The drive wheel of a small tracked robot has a hub that is keyed to a gearhead's shaft. An M5 screw in the end of the shaft must keep the hub from sliding off; this part carries the screw's clamp to the hub.

- The hub's bore is 14 mm. It opens into a 26 mm counterbore, whose flat floor is the seat.
- A keyway cuts that floor out to 9.3 mm from the axis.
- The shaft ends 1 mm below the floor.
- The M5 cap screw has an 8.5 mm head and is tightened to about 4 kN.
- Damp surroundings, with reversing loads.
- 400 a year.

A standard M5 washer is 10 mm across and would drop into the 14 mm bore. This one is 22 mm across, so it bears on the floor all round, reaches past the keyway and still clears the 26 mm counterbore by 2 mm on each side.

It bridges the bore like a small plate, and that sets the thickness. The screw presses at a mean radius of 3.5 mm and the floor carries from 7 mm: 4,000 / π × 3.5 = 4,460 N mm. Across the washer the section is 16.5 × 3² / 6 = 24.8 mm³, so the stress is 180 MPa, just under the yield of 304. At 2 mm it would be 405 MPa.

The shape is a flat disc with a 5.5 mm hole, cut by laser from 3 mm stainless sheet. It needs no coating in the damp.

The part in CadQuery (millimetres):

```python
"""Hub washer."""

import cadquery as cq

CLEAR = {3: 3.4, 4: 4.5, 5: 5.5, 6: 6.6, 8: 9}
END_WASHER_D, END_WASHER_T = 22, 3

bore = CLEAR[5]
d = END_WASHER_D
t = END_WASHER_T

result = cq.Workplane("XY").circle(d / 2).circle(bore / 2).extrude(t)
```
